A foot rocks this pedal to lower a vacuum nozzle's brushes. Measure from the shaft axis and the middle of the tread, x to the right.

It turns 35° in two saddles, 8.9 mm wide, at x −17 and +20. A 4 mm square steel bar, ending at x +14, takes its turn to a second cam far to the right. At x −28.5 the pedal itself presses a ridge on the brush frame. The ridge's crest lies 4 mm behind the axis and 12.5 mm below it, and must go down 6 mm; the pedal then rests on a 14° slope just ahead of the crest.

The housing's window is 28.8 mm wide, from 25.7 mm ahead to 38.3 mm behind. Stops: a rib 15.5 mm ahead and 18.6 mm below for carpet, and a tray 4 mm above the axis, 46 mm behind, for hard floors. The foot may press with 115 N, half of the 100 N lift falling on this ridge. No grease; 300,000 a year.

The pedal rubs on its saddles and on the ridge without grease, so I mould it in acetal, with tread, hubs and left cam in one piece.

The cam's arm is 17 mm long with a 2 mm nose radius. It leans 43° rearward at rest and 8° when pressed, which carries the nose over the crest onto the locking slope.

The tread is 28 mm wide and reaches 25 mm ahead and 47 mm behind. The tail moves 47 × 0.61 = 29 mm for 6 mm of brush travel, which keeps the effort down. Its top is dished, and the body is hollow with 2 mm walls. An apron below fills the housing's window while the tail is up, and a gusset on each side stiffens the tread.

The bar enters a blind square seat, 0.08 mm tighter than the bar over 8 mm, then slightly open, with a lead-in at the mouth. The square carries the torque, and the seat's floor sets the position.

The part in CadQuery (millimetres):

```python
"""Pedal, drawn with its cam upright.

The shaft's axis is y = z = 0, with y to the rear and z down to the floor. x = 0 lies 74 mm to the right of the tread's middle.
"""

from math import copysign, radians, sqrt, tan
import cadquery as cq

WALL = 2
DRAFT, FINE = 1, 0.6  # FINE: draft of ribs, posts and bores
HALF = 137
DEEP = -72
ROLLER_X = 102.5
BAR = 4
HUB_R = 4.3
HUB_L = 15
GRIP = 0.08  # interference of the square seats, 2% of the bar
ARM, ARM_ROOT, NOSE_R, ARM_T = 17, 3.5, 2, 4.2  # the cams
ROCKER_X, ROCKER_W, DISH_AT, DISH_R = -74, 28, (30, -86), 80  # even pressed, the dish stays above the edge of the housing's window
NOSE, APRON, TAIL = (-25, 3), (30, 23), (47, 2.3)  # the rocker's three lips: reach from the shaft, and length
GUSSET = (-15, 37)
SHAFT_END = ROCKER_X + ROCKER_W / 2
SIDES = (-1, 1)
ALONG_X = "YZ"


def slope(degrees):
    return tan(radians(degrees))


def pad(size, z0, z1, draft=FINE, at=(0, 0), on="XY"):
    """A boss, rib or pocket that narrows by draft from z0 to z1. size, at z0: a diameter, or length and width."""
    less = abs(z1 - z0) * slope(draft)
    base = cq.Workplane(on).workplane(offset=z0).center(*at)
    if isinstance(size, tuple):
        length, width = size
        sections = (
            base.rect(length, width)
            .workplane(offset=z1 - z0)
            .rect(length - 2 * less, width - 2 * less)
        )
    else:
        sections = base.circle(size / 2).workplane(offset=z1 - z0).circle(size / 2 - less)
    return sections.loft(ruled=True)


def across(points, half, x=0):
    """A side view (y, z), extruded to both sides of x."""
    return cq.Workplane(ALONG_X, origin=(x - half, 0, 0)).polyline(points).close().extrude(2 * half)


def tread(inset):
    """The rocker's body, so far inside its skin: a dished top between two round ends."""
    front, rear = -NOSE[0] - inset, TAIL[0] - inset
    diagonal = sqrt(0.5)
    side = cq.Workplane(ALONG_X, origin=(ROCKER_X - ROCKER_W / 2, 0, 0))
    dish = side.center(*DISH_AT).circle(DISH_R + inset).extrude(ROCKER_W)
    body = (
        cq.Workplane(ALONG_X, origin=(ROCKER_X - ROCKER_W / 2, 0, 0))
        .moveTo(-front, 0)
        .threePointArc((-front * diagonal, -front * diagonal), (0, -front))
        .lineTo(0, -rear)
        .threePointArc((rear * diagonal, -rear * diagonal), (rear, 0))
        .close()
        .extrude(ROCKER_W)
        .cut(dish)
    )
    body = body.edges("|X").filter(lambda e: e.Center().z < -1).fillet(3 - inset)
    return body.intersect(pad((ROCKER_W - 2 * inset, HALF), 0, DEEP, DRAFT, at=(ROCKER_X, 0)))


def square_seat(floor, mouth):
    """A blind seat for the shaft, along x: it grips for two widths of the bar, then opens, and has a lead-in at its mouth."""
    size, out = (BAR - GRIP, BAR - GRIP), copysign(1, mouth - floor)
    return (
        pad(size, floor, floor + out * 2 * BAR, 0, on=ALONG_X)
        .union(pad(size, floor + out * 2 * BAR, mouth, -FINE, on=ALONG_X))
        .union(pad(size, mouth - out * 1.5, mouth, -15, on=ALONG_X))
    )


def lobe_outline(x, less):
    """The cam's side view at x, drawn in by less: a round hub, a tapering arm and a round nose."""
    hub, root, nose = HUB_R + 0.2 - less, ARM_ROOT - less, NOSE_R - less
    lean = (root - nose) / ARM
    # where the arm's flank leaves the hub
    z = (root * lean + sqrt(hub**2 * (1 + lean**2) - root**2)) / (1 + lean**2)
    y = root - lean * z
    return (
        cq.Workplane(ALONG_X, origin=(x, 0, 0))
        .moveTo(y, z)
        .lineTo(nose, ARM)
        .threePointArc((0, ARM + nose), (-nose, ARM))
        .lineTo(-y, z)
        .threePointArc((0, -hub), (y, z))
        .wire()
        .val()
    )


def lobe():
    thick = ARM_T - 0.2
    outer = lobe_outline(-ROLLER_X - thick / 2, 0)
    inner = lobe_outline(-ROLLER_X + thick / 2, thick * slope(FINE))
    return cq.Workplane(obj=cq.Solid.makeLoft([outer, inner], True))


def hub_core():
    """Hollows the hub between the rocker and its cam."""
    return pad(HUB_R, ROCKER_X - ROCKER_W / 2 + WALL + 0.2, -ROLLER_X - ARM_T, -FINE, on=ALONG_X)


pedal = lobe().intersect(pad((ARM_T - 0.2, 4 * HUB_R), -HUB_R - 1, 2 * ARM, at=(-ROLLER_X, 0)))
pedal = pedal.union(tread(0)).cut(tread(WALL))
for reach, lip in (NOSE, TAIL):  # the nose stops on the sole, and the tail on the housing
    pedal = pedal.union(pad((ROCKER_W, WALL), 0, lip, at=(ROCKER_X, reach - copysign(WALL / 2, reach))))
reach, lip = APRON  # it fills the housing's window under the raised tail; a gusset on each side stiffens the rocker
pedal = pedal.union(pad((ROCKER_W - 1, WALL), -5, lip, at=(ROCKER_X, reach - 1.4)))
for side in SIDES:
    spot = (ROCKER_X + side * (ROCKER_W - WALL) / 2, sum(GUSSET) / 2)
    pedal = pedal.union(pad((WALL, GUSSET[1] - GUSSET[0]), 0, lip, at=spot))
for end, tip in zip(GUSSET, (reach - 3, reach)):
    pedal = pedal.cut(across([(end, 0.5), (tip, lip + 1), (end, lip + 1)], ROCKER_W / 2 + WALL, ROCKER_X))
pedal = (
    pedal.union(pad(2 * HUB_R, ROCKER_X - ROCKER_W / 2 + WALL, -ROLLER_X, 0, on=ALONG_X))
    .union(pad(2 * HUB_R, SHAFT_END - WALL, SHAFT_END + HUB_L - 2, 0, on=ALONG_X))
    .cut(hub_core())
    .cut(square_seat(SHAFT_END, SHAFT_END + HUB_L - 2))
)

result = pedal
```
